This hub carries the magnet rotor of an underwater vehicle's propeller motor on its shaft. Lengths run aft from the front bearing's rear face. The rotor has a 50 mm bore, is 40 mm long and must sit from 14 to 54 mm, where it is glued. The shaft is 25 mm across, with an 8 × 7 × 32 mm key centred at 34 mm whose top is 15.5 mm from the axis. A shaft collar 28 mm across begins at 58 mm. The hub passes 2.2 kN of thrust from that collar to the bearing's inner ring, which is 31 mm outside, and must not touch the outer ring. Torque peaks at 9 N m at up to 800 rpm. The motor's stator, with a 72 mm bore, slides over it from aft. It runs dry; twelve a year.

The hub is also a thrust spacer, so its length is exactly the 58 mm between bearing and collar. Its front nose is 30 mm across and 3 mm long, so it meets only the inner ring. At the collar the contact is a ring from 26 to 28 mm, less the keyway: 2200/77 = 29 MPa, which 6061-T6 takes easily.

The rotor's seat is 49.94 mm, leaving 0.03 mm all round for adhesive. A 58 mm flange stops the rotor at 54 mm and still passes the stator's bore.

At 9 N m the key pushes with 720 N on about 72 mm² of hub, 10 MPa. The keyway is broached right through, 8 mm wide and 15.8 mm from the axis, which clears the key's top by 0.3 mm and also cuts the nose open on one side. All the rest is turned.

CAD program (CadQuery, mm):

```python
"""Rotor hub, turned about the y axis, which points aft. The front bearing's rear face, from which the brief counts lengths, is at y = 74."""

import cadquery as cq

DOWN = (0, 0, -1)
PORT = (1, 0, 0)
THRUST_BEARING = (20, 47, 14)
FRONT_BEARING_Y = 60
STATOR_Y = 88
STATOR_LENGTH = 40
STATOR_BACK = STATOR_Y + STATOR_LENGTH
COLLAR_Y = 132
ROTOR_SEAT_D = 25
ROTOR_KEY = (8, 7, 32)
ROTOR_KEY_Y = 108
ROTOR_KEYWAY = 15.8
HUB_NOSE = FRONT_BEARING_Y + THRUST_BEARING[2]
ROTOR_HUB = [(ROTOR_SEAT_D / 2, HUB_NOSE), (15, HUB_NOSE), (15, HUB_NOSE + 3), (24, HUB_NOSE + 3), (24.97, HUB_NOSE + 4), (24.97, STATOR_BACK), (29, STATOR_BACK),
             (29, COLLAR_Y), (ROTOR_SEAT_D / 2 + 0.5, COLLAR_Y), (ROTOR_SEAT_D / 2, COLLAR_Y - 0.5)]

keyway = (
    cq.Workplane("XY", origin=(0, ROTOR_KEY_Y, 0))
    .box(ROTOR_KEY[0], 2 * STATOR_LENGTH, ROTOR_KEYWAY, centered=(True, True, False))
)

hub = (
    cq.Workplane(cq.Plane(origin=(0, 0, 0), xDir=DOWN, normal=PORT))
    .polyline(ROTOR_HUB)
    .close()
    .revolve(360, (0, 0, 0), (0, 1, 0))
    .cut(keyway)
)

result = hub
```
